Round the foot of a mobile robot a level carrier is needed. The body shell stands on it and a floating bumper hangs from it. Radii are from the robot's axis, angles from the middle of the back.
- It rests on eight 12 mm pillars with M5 screws through them: radius 274 mm, at ±9, ±67.5, ±112.5 and ±171 degrees, tops at height 79 mm.
- The shell's feet stand at height 83 mm, radius 296 mm: at ±74 degrees screwed from below, at ±160 degrees from above, all M5.
- Eight rubber mounts with M4 threads hang beneath at radius 297 mm, at the pillars' angles. A foot on the bumper pulls the rear two with 115 N each.
- The bumper's rim, inner radius 317.5 mm at this level, moves inward until tabs on the bumper meet the pillars: 10 mm opposite a pillar, and up to 11.5 mm between two.
- Four flanged sensors look straight down at radius 294 mm, at ±30 and ±84 degrees, each with two M4 screws 32 mm apart.
- Ten a year.

The heights leave exactly 4 mm between pillars and shell, so this is a flat 4 mm plate, laser-cut from aluminium with every hole in the same cut.

The outer radius is 306 mm. That leaves 11.5 mm to the rim, more than its 10 mm of travel opposite a pillar. Midway between pillars 58.5 degrees apart the travel is 10 / cos 29.25° = 11.46 mm, so there the rim can just touch the ring. It does so only at the end of its travel, where the tabs stop it anyway, so it needs no more room. The inner radius is 282 mm, which keeps the band 24 mm wide under the shell's feet and the sensors. The pillars stand further in, so a round-ended pad, 20 mm wide, reaches inward over each, with 6 mm fillets at its roots.

The worst bending is where a mount pulls outboard of its pillar. From the pillar's edge to the mount is 17 mm: 115 × 17 / (20 × 4² / 6) = 37 N/mm², well within 5052-H32, which yields above 130 N/mm².

Feet screwed from below get 5.5 mm clearance holes. The feet at ±160 degrees and the sensors are screwed from above, where a nut underneath is hard to hold once the bumper hangs there, so their holes are sized for clinch nuts. Each sensor looks through a 10 mm hole.

The model, in build123d:

```python
"""Foot ring. It stands on the pillars and carries the body shell (the barrel); the bumper hangs from it, and the bumper's rim floats round it.
z = 0 is its underside, 79 mm above the floor; x points to the back."""

import math
from build123d import *

BARREL_BOTTOM = 83
NOSE_FOOT_ANGLE = 160
LOWER_TAB_R = 296
LOWER_TAB_ANGLES = (74, -74)
RING_T = 4
FOOT_RING_INNER_R = 282
FOOT_RING_R = 306
PILLAR_R = 274
PILLAR_ANGLES = [side * angle for side in (1, -1) for angle in (9, 67.5, 112.5, 171)]
MOUNT_R = 297
FLOOR_SENSOR_SCREWS = 32
DROP_SENSOR_R = 294
DROP_EYE_HOLE = 10
DROP_SENSOR_ANGLES = (-84, -30, 84, 30)  # outside each drive wheel, and behind each rear caster
CLEAR = {3: 3.4, 4: 4.5, 5: 5.5, 6: 6.6}
CLINCH_HOLE = {3: 4.2, 4: 5.4, 5: 6.4, 6: 8.7}


def sin(degrees):
    return math.sin(math.radians(degrees))


def cos(degrees):
    return math.cos(math.radians(degrees))


def polar(radius, angle):
    return (radius * cos(angle), radius * sin(angle))


def at(place, x=0, y=0, z=0):
    """A point of a place's own frame, in the frame that the place stands in."""
    return (place * Pos(x, y, z)).position


PILLARS = [polar(PILLAR_R, angle) for angle in PILLAR_ANGLES]
MOUNTS = [polar(MOUNT_R, angle) for angle in PILLAR_ANGLES]
LOWER_TABS = [polar(LOWER_TAB_R, angle) for angle in LOWER_TAB_ANGLES]
RING_NUTS = [polar(LOWER_TAB_R, side * NOSE_FOOT_ANGLE) for side in (1, -1)]  # under the shell's front feet
FLOOR_SENSOR_HOLES = [(0, way * FLOOR_SENSOR_SCREWS / 2) for way in (1, -1)]
DROP_SENSOR_AT = [Rot(0, 0, angle) * Pos(DROP_SENSOR_R, 0, BARREL_BOTTOM) for angle in DROP_SENSOR_ANGLES]


def pattern(places, points):
    """The x, y of a pattern that is repeated at each place."""
    return [tuple(at(place, x, y))[:2] for place in places for x, y in points]


DROP_EYES, DROP_SCREWS = pattern(DROP_SENSOR_AT, [(0, 0)]), pattern(DROP_SENSOR_AT, FLOOR_SENSOR_HOLES)

with BuildPart() as ring:
    with BuildSketch() as plan:
        Circle(FOOT_RING_R)
        Circle(FOOT_RING_INNER_R, mode=Mode.SUBTRACT)
        with Locations([Rot(0, 0, angle) * Pos(PILLAR_R + 8, 0) for angle in PILLAR_ANGLES]):
            SlotCenterToCenter(16, 20)
        fillet([v for v in plan.vertices() if abs(math.hypot(v.X, v.Y) - FOOT_RING_INNER_R) < 0.01 and abs(v.Y) > 1], 6)
        for diameter, points in ((CLEAR[5], PILLARS + LOWER_TABS), (CLINCH_HOLE[5], RING_NUTS), (CLEAR[4], MOUNTS), (DROP_EYE_HOLE, DROP_EYES), (CLINCH_HOLE[4], DROP_SCREWS)):
            with Locations(points):
                Circle(diameter / 2, mode=Mode.SUBTRACT)
    extrude(amount=RING_T)

result = ring.part
```
